The back half of a knee sleeve's control box, 20,000 a year, IP44. From its back's centre (x across, y up, z out), the sleeve's mount offers a 4.2 mm air spigot, 5.2 high and tapered to 3.6 at its tip, at (0, -15); a 7.2-to-1.6 mm cone, 2.5 high, at (0, 15.5); and 8x2 magnets at (±9, ±15.5), to be paired. Inside lie a 20x32x10 lithium cell over a 19x1 coil at x -14, and a 10x31x14 pump from (3.4, -8.3) and 12x20x14 valve from (17, -6.8), plugged into a 7 mm rubber manifold at y -15, all at z 10.5. A 48.4 mm board, whose pressure sensor plugs down into the manifold at (10, -15), rests at z 18.5, with 1.7x7 screws at (±21.4, ±21.4); a button loads it with 50 N at (-3.15, ±8) and (9.95, ±4.5). Leftward, a sealed 8.5x3.2 USB nose sits at y -11, z 16.6, and a 5 mm air mesh at y -16.5, z 9.5. The front half closes at z 22.

With a lithium cell inside, I mould it in flame-retardant PC-ABS. The contents set a 53 mm square with 2 mm walls, a 1.5 mm floor and 1 degree of draft.

The floor thickens to 3 mm over the magnets, leaving 0.9 mm above their pockets. The cone gets a matching socket with 0.15 mm of play. At the air port an 8 mm funnel catches the spigot from 2.2 mm off, and a 5.8 mm bore squeezes a 4 x 1 O-ring by 20%.

Two ribs cradle the pump and rise to the board exactly under the button's four load points, so the board isn't bent. A low rib backs the manifold. Fins 0.5 mm behind pump and valve keep both plugged in.

Corner posts carry the board, and the screws enter from the back through deep wells. The rim has a 0.75 mm rebate for a 1 mm O-ring. One slide forms both windows in the left wall.

The part in FreeCAD (millimetres):

```python
"""Rear shell."""

import math

import FreeCAD as App
import Part
from FreeCAD import Vector

BOX = 53
BOX_R = 6.5
SEAM = 22
WALL = 2
FLOOR = 1.5
DRAFT = 1
RIM_T = 0.9
REBATE_DEEP = 0.75
SLIP = 0.1  # play a side where mouldings go together
BOARD_Z = 18.5
SCREW_XY = 21.4
SCREW_SEAT_Z = 16.7
SCREW_WELL = 3.7
SCREW_HOLE = 2
BOSS_R = 2.9
MAGNET_X, MAGNET_Y, MAGNET_D, MAGNET_T, PAD_Z = 9, 15.5, 8, 2, 3  # four pairs hold with 30 N; the box asks 8 N at 10 g
MAGNET_SUNK = 0.1  # so that no magnet stands proud
PEG_Y, PEG_D, PEG_H, PEG_PLAY = MAGNET_Y, (7.2, 1.6), 2.5, 0.15  # a cone that catches the box from 2.9 mm off, and lets it dock one way only
AIR_Y, AIR_Z = -15, 10.5  # the manifold's gallery
SPIGOT_D = 4.2
FUNNEL_D, FUNNEL_H = 8, 2.2  # it catches the spigot from 2.2 mm off; a box put on 5 degrees askew is 1.3 off
GLAND_D, GLAND_Z, GLAND_TOP, GLAND_BOSS = 5.8, (2.7, 4), 6.8, 7.6  # for O-ring 4 x 1, squeezed 20%
MANIFOLD_W = 7
PUMP_X = 3.4
PUMP_Y = -8.3
PUMP_W = 10
CRANKCASE_L = 15
MOTOR_L = 16
VALVE_X = 17
VALVE_Y = -6.8
VALVE_L = 20
PAD_GAP = 1
RIB_T = 1.1
RIB_Y = -9
FIN_PLAY, FIN_Z, FIN_LEAD, VALVE_FIN_X = 0.5, 12, 0.6, 16  # the fins behind pump and valve; the valve's stands between its leads and the corner post
INTAKE_Y, INTAKE_Z, INTAKE_D, FILTER_D, FILTER_SUNK = -16.5, 9.5, 2.5, 5, 0.65  # the pale mesh in the left wall, behind the charging socket
USB_Y, USB_NOSE, USB_BODY = -11, (8.5, 2, 3.2), (10, 4.5, 3.8)
USB_RING = 0.8
USB_SQUEEZE = 0.15
CORNERS = [(1, 1), (-1, 1), (-1, -1), (1, -1)]
SCREWS = [(a * SCREW_XY, b * SCREW_XY) for a, b in CORNERS]
MAGNETS = [(a * MAGNET_X, b * MAGNET_Y) for a, b in CORNERS]
USB_Z = BOARD_Z - USB_BODY[2] / 2
RIB_X = [PUMP_X + s * (PUMP_W / 2 + PAD_GAP + RIB_T / 2) for s in (-1, 1)]
FINS = [(PUMP_X, PUMP_Y + CRANKCASE_L + MOTOR_L + FIN_PLAY), (VALVE_FIN_X, VALVE_Y + VALVE_L + FIN_PLAY)]


def rectangle(centre, width, height, radius=0):
    """A level rectangle about its centre, with round corners if a radius is given."""
    x, y = width / 2 - radius, height / 2 - radius
    points = [centre + Vector(a * x, b * y, 0) for a, b in CORNERS]
    if not radius:
        return Part.makePolygon(points + points[:1])
    arcs = [Part.makeCircle(radius, p, Vector(0, 0, 1), 90 * i, 90 * i + 90) for i, p in enumerate(points)]
    edges = []
    for arc, following in zip(arcs, arcs[1:] + arcs[:1]):
        start = arc.valueAt(arc.LastParameter)
        end = following.valueAt(following.FirstParameter)
        edges += [arc, Part.makeLine(start, end)]
    return Part.Wire(edges)


def tapered(centre, width, height, radius, amount, taper):
    """A prism on a rectangle, up or down by amount, that narrows by taper degrees a side."""
    inset = abs(amount) * math.tan(math.radians(taper))
    near = rectangle(centre, width, height, radius)
    far = rectangle(centre + Vector(0, 0, amount), width - 2 * inset, height - 2 * inset, radius - inset if radius else 0)
    return Part.makeLoft([near, far], True, True)


def plan(inset, depth):
    """The box's outline, inset at the seam, and drafted down to a depth."""
    size = BOX - 2 * inset
    return tapered(Vector(0, 0, SEAM), size, size, BOX_R - inset, -depth, DRAFT)


def fillet_bottom(solid, z, radius):
    """Round the edges of the bottom face at height z."""
    return solid.makeFillet(radius, [e for e in solid.Edges if abs(e.CenterOfMass.z - z) < 0.001])


def corner_posts(z):
    """Screw posts that fill the four corners."""
    middle = SCREW_XY - BOSS_R + 6
    return [tapered(Vector(a * middle, b * middle, z), 12, 12, BOSS_R, -z, -0.6) for a, b in CORNERS]


def rear_room():
    """The inside of the rear shell."""
    room = fillet_bottom(plan(WALL, SEAM - FLOOR), FLOOR, 0.6)
    return room.cut(corner_posts(BOARD_Z))


def side_windows():
    """Through the left wall: the charging socket's window, and the air intake with the recess for its mesh."""
    seal = USB_RING - USB_SQUEEZE
    # Drawn with y and z as its x and y, then turned into the wall.
    window = tapered(Vector(USB_Y, USB_Z, -BOX / 2 + WALL + 0.6),
                     USB_NOSE[0] + 2 * seal - 0.1, USB_NOSE[2] + 2 * seal - 0.1, 1 + seal, -4, -2)
    window.Placement = App.Placement(Vector(0, 0, 0), App.Rotation(Vector(1, 1, 1), 120))
    mesh = Vector(FILTER_SUNK - BOX / 2, INTAKE_Y, INTAKE_Z)
    return [
        window,
        Part.makeCylinder(FILTER_D / 2 + SLIP, 2, mesh, Vector(-1, 0, 0)),
        Part.makeCylinder(INTAKE_D / 2, WALL, mesh, Vector(1, 0, 0)),
    ]


socket = [d / 2 + PEG_PLAY for d in PEG_D]
shell = fillet_bottom(plan(0, SEAM), 0, 1.5)
shell = shell.cut(rear_room())
shell = shell.cut(plan(RIM_T, REBATE_DEEP))

# Pads over the magnets and the peg, and the air gland.
added = [Part.makeCone(MAGNET_D / 2 + 1.2, MAGNET_D / 2 + 1, PAD_Z - FLOOR, Vector(x, y, FLOOR)) for x, y in MAGNETS]
added.append(Part.makeCone(socket[0] + 0.4, socket[1] + 0.4, PEG_H + PEG_PLAY + 0.9 - FLOOR, Vector(0, PEG_Y, FLOOR)))
added.append(Part.makeCone(GLAND_BOSS / 2 + 0.1, GLAND_BOSS / 2, GLAND_TOP - FLOOR, Vector(0, AIR_Y, FLOOR)))

# Two ribs cradle the pump, and bear the board under the button's stops.
wall_y = BOX / 2 - WALL / 2
for x in RIB_X:
    added.append(tapered(Vector(x, (RIB_Y + wall_y) / 2, FLOOR), RIB_T + 0.1, wall_y - RIB_Y, 0, BOARD_Z - FLOOR, 0.6))

# A third backs the manifold while the sensor's nozzle is pressed in.
length = VALVE_X - GLAND_BOSS / 2
added.append(tapered(Vector(GLAND_BOSS / 2 - 0.3 + length / 2, AIR_Y, FLOOR), length, RIB_T + 0.3, 0,
                     AIR_Z - MANIFOLD_W / 2 - FLOOR, 0.6))

# Two fins from the top wall keep the pump and the valve in the manifold's sockets when the box is dropped.
for x, y in FINS:
    fin = tapered(Vector(x, (y + wall_y) / 2, FLOOR), RIB_T + 0.1, wall_y - y, 0, FIN_Z - FLOOR, 0.6)
    lead = min(fin.Edges, key=lambda e: e.CenterOfMass.distanceToPoint(Vector(x, y, FIN_Z)))
    added.append(fin.makeChamfer(FIN_LEAD, [lead]))
shell = shell.fuse(added).removeSplitter()

# From the back: magnet pockets, the peg's socket, screw wells, and the air port with its funnel.
removed = [Part.makeCylinder(MAGNET_D / 2 + SLIP, MAGNET_T + MAGNET_SUNK, Vector(x, y, 0)) for x, y in MAGNETS]
removed.append(Part.makeCone(socket[0], socket[1], PEG_H + PEG_PLAY, Vector(0, PEG_Y, 0)))
for x, y in SCREWS:
    removed.append(Part.makeCone(SCREW_WELL / 2 + 0.16, SCREW_WELL / 2, SCREW_SEAT_Z, Vector(x, y, 0)))
    removed.append(Part.makeCylinder(SCREW_HOLE / 2, BOARD_Z, Vector(x, y, 0)))
hole, gland = SPIGOT_D / 2 + SLIP, GLAND_D / 2
profile = [(0, 0), (FUNNEL_D / 2, 0), (hole, FUNNEL_H), (hole, GLAND_Z[0]), (gland, GLAND_Z[0]), (gland, GLAND_Z[1]), (gland + 0.05, GLAND_TOP - 0.3), (gland + 0.3, GLAND_TOP),
           (0, GLAND_TOP), (0, 0)]
port = Part.Face(Part.makePolygon([Vector(x, AIR_Y, z) for x, z in profile]))
removed.append(port.revolve(Vector(0, AIR_Y, 0), Vector(0, 0, 1), 360))
shell = shell.cut(removed + side_windows())

result = shell.removeSplitter()
Part.show(result)
```
